- This plate joins the two uprights of a lift's frame at the back and carries the beam that holds the drive.
- Datum: middle of its lower edge, on the lift's ground plate; z up, y across.
- Uprights: 20 mm thick, back edges at y = ±114.5 to ±134.5, taller than the plate.
- Beam on top, underside at z = 840: three M10 screws at y = 0 and ±38, and two 6 mm dowels at y = ±19. It must lie square to the rails on the uprights.
- Three M12 switches pass through at (y, z) = (56, 154), (−74, 153) and (−74, 635). Each is set within ±6 mm in height.
- Hands and cables need a way to the screw behind.
- Four M6 screws through the plate, at y = ±90 and z = 100 and 760, hold the welded frame down while it is milled.
- Worst load: 18.6 kN upward on the beam, 46 mm in front of the plate's middle, when the carriage runs into the beam's two buffers at full speed and squeezes them by 15 mm (620 N/mm each).
- Yearly need: 200.

A flat plate of S235, laser cut, closes the frame. Its thickness of 20 mm leaves 5 mm of steel each side of the M10 threads in its top edge. At 253 mm wide it stops 8 mm short of the uprights' outer faces, and that step takes the weld.

Three 120 mm holes give access for cables and a grease gun. The narrowest section, beside the top hole and a switch slot, is 126 mm. There 18.6 kN x 46 mm = 856 N m, with the direct pull, gives 109 MPa, even with no help from the uprights. S235 of this thickness yields at 225 MPa.

Welding moves the plate, so the laser leaves 2 mm on the top edge. That edge is milled square to the rails' seats afterwards. The switch slots, 13 mm wide and long enough for ±6 mm, are milled in the same set-up, and the dowel holes are then reamed.

The model, in CadQuery:

```python
"""Lift back."""

import cadquery as cq

CLEAR = {2.5: 2.9, 3: 3.4, 4: 4.5, 5: 5.5, 6: 6.6, 8: 9, 10: 11}
DOWEL_GRIP = 0.02
DECK_Z = 200
STROKE = 600
LIFT_FOOT_T = 20
UPRIGHT, LIFT_BACK_T, RAIL_SHIM = (160, 20), 20, 1  # shims are chosen in steps of 0.02, to match the two weldments' milled widths
RAIL_SEAT = 3
BLOCK_SEAT = 1.5
LIFT_BACK_X = 100
TOP_BEAM_Z = 1060
RAIL_HEIGHT = 36
CARRIAGE_HALF = 82
NUT_PLATE_T = 20
TRIP, OVERTRAVEL, BUFFER_PAD = (1, 2), (3, 25), (50, 10)
SLOW_ZONE = 120  # below this the gap under the platform is less than an arm needs
BUFFER = (40, 20, 23)
TOP_BUFFER = (30, 40, 23)
LIMIT_SWITCH, LIMIT_Y, ZONE_Y, SWITCH_SLOT = (12, 60), 56, -74, 6  # a switch trips when half its face is covered, and is set in a slot, so far each way
BEAM_DOWEL = (6, 20)
PLATFORM_T = 20
MOUNT_Z = 1205
LIFT_FLOOR = DECK_Z + LIFT_FOOT_T
CARRIAGE_Z = (LIFT_FLOOR + BUFFER[1] + OVERTRAVEL[0] + BUFFER_PAD[1], MOUNT_Z - PLATFORM_T)
NUT_PLATE_TOP = TOP_BEAM_Z - TOP_BUFFER[1] - OVERTRAVEL[1] - STROKE
SWITCHES = [(LIMIT_Y, NUT_PLATE_TOP - NUT_PLATE_T - TRIP[0]), (ZONE_Y, CARRIAGE_Z[0] + STROKE + TRIP[1]), (ZONE_Y, CARRIAGE_Z[0] + SLOW_ZONE)]
RAIL_FOOT_Y = CARRIAGE_HALF - BLOCK_SEAT + RAIL_HEIGHT
UPRIGHT_Y = RAIL_FOOT_Y + RAIL_SHIM
UPRIGHT_BACK = UPRIGHT_Y - RAIL_SEAT + UPRIGHT[1]

TOP_BEAM_SCREWS = [(LIFT_BACK_X + LIFT_BACK_T / 2, y) for y in (-38, 0, 38)]
BEAM_DOWELS = [(LIFT_BACK_X + LIFT_BACK_T / 2, y) for y in (-19, 19)]
BACK_CLAMP_HOLES = [(x, y) for x in (100, 760) for y in (-90, 90)]
SWITCH_SLOTS = [(z - LIFT_FLOOR, y) for y, z in SWITCHES]


def make_lift_back(stock=0):
    """x is up, y across. stock: what the laser leaves on the top edge; it leaves the switches' slots to the mill too."""
    half, height = UPRIGHT_BACK - 8, TOP_BEAM_Z - LIFT_FLOOR + stock
    plate = (
        cq.Workplane("XY")
        .box(height, 2 * half, LIFT_BACK_T, centered=(False, True, False))
        .faces(">Z").workplane(origin=(0, 0, 0))
        .pushPoints([(x, 0) for x in (270, 440, 610)]).hole(120)  # cables and grease gun
        .pushPoints(BACK_CLAMP_HOLES).hole(CLEAR[6])
    )
    if not stock:
        slot_width = LIMIT_SWITCH[0] + 1
        plate = plate.pushPoints(SWITCH_SLOTS).slot2D(2 * SWITCH_SLOT + slot_width, slot_width).cutThruAll()
    top_edge = cq.Workplane("YZ", origin=(height, 0, LIFT_BACK_T / 2))
    for places, d, depth in ((TOP_BEAM_SCREWS, 10, 21), (BEAM_DOWELS, BEAM_DOWEL[0] - DOWEL_GRIP, BEAM_DOWEL[1] / 2 + 2)):
        plate = plate.copyWorkplane(top_edge).pushPoints([(y, 0) for _, y in places]).hole(d, depth)
    return plate


result = make_lift_back()
```
